A gas strut pushes a desk lid open, and this small fitting gives it a hold on the lid. The lid is 18 mm plywood, and its upper face is a table top that nothing may pierce. The strut snaps onto a bought ball stud with an 8 mm rivet shank made for a 4 mm grip. The ball's centre is 18 mm above the stud's seat. A shallow pocket in the lid can clear the rivet's tail.

With the stud's axis as datum, a fixed end panel passes 22 mm to one side when the lid is shut. Lengthwise there is free room. Thrust is greatest with the lid shut: 327 N, nearly parallel to the lid and square to the end panel's normal. The fitting is in view when the lid is up. 8,000 a year.

The thrust acts 22 mm above the lid, so it tries to tip the plate: 327 x 22 = 7.2 N m. I therefore make the plate longer in the direction of thrust, an oval of 46 x 26 mm, with a wood screw 15 mm either side of the stud. Tipping about the plate's end pulls the farther screw with about 190 N. The narrow way leaves 9 mm to the end panel.

It is 4 mm S355 steel, to suit the stud's grip. The stud hole is 8.2 mm. The screw holes are 5.5 mm, countersunk to 10 mm; the sinks go 2.25 mm deep and leave 1.75 mm of straight land under the heads.

The blank is punched, then drilled and countersunk, tumbled and powder coated.

The model, in OpenSCAD:

```openscad
// Stud plate. An oval of four arcs.

$fn = 96;

CLEAR_5 = 5.5;
SINK_5 = 10;
FITTING_T = 4;
STUD_HOLE = 8.2;
OVAL_L = 46;
OVAL_W = 26;
OVAL_R = 10;
STUD_SCREW = 15;
SIDES = [-1, 1];

eps = 0.01;

end_x = OVAL_L / 2 - OVAL_R;
side_r = (pow(end_x, 2) + pow(OVAL_W / 2, 2) - pow(OVAL_R, 2)) / (OVAL_W - 2 * OVAL_R);
side_y = side_r - OVAL_W / 2;

// where the side arcs run into the end arcs
join_a = atan2(side_y, end_x);

// points of an arc, without its last one, where the next arc starts
function arc(centre, r, from, to, steps = $fn / 2) = [
    for (i = [0 : steps - 1])
        let (a = from + (to - from) * i / steps)
        centre + r * [cos(a), sin(a)]
];

module oval() {
    polygon(concat(
        arc([end_x, 0], OVAL_R, -join_a, join_a),
        arc([0, -side_y], side_r, join_a, 180 - join_a),
        arc([-end_x, 0], OVAL_R, 180 - join_a, 180 + join_a),
        arc([0, side_y], side_r, 180 + join_a, 360 - join_a)
    ));
}

// 90 degree countersunk screw hole, with its head at the top face
module screw_hole() {
    sink_h = (SINK_5 - CLEAR_5) / 2;

    translate([0, 0, -eps])
        cylinder(d = CLEAR_5, h = FITTING_T + 2 * eps);
    translate([0, 0, FITTING_T - sink_h])
        cylinder(r1 = CLEAR_5 / 2, r2 = SINK_5 / 2 + eps, h = sink_h + eps);
}

module plate() {
    difference() {
        linear_extrude(FITTING_T)
            oval();

        for (s = SIDES)
            translate([s * STUD_SCREW, 0, 0])
                screw_hole();

        translate([0, 0, -eps])
            cylinder(d = STUD_HOLE, h = FITTING_T + 2 * eps);
    }
}

plate();
```
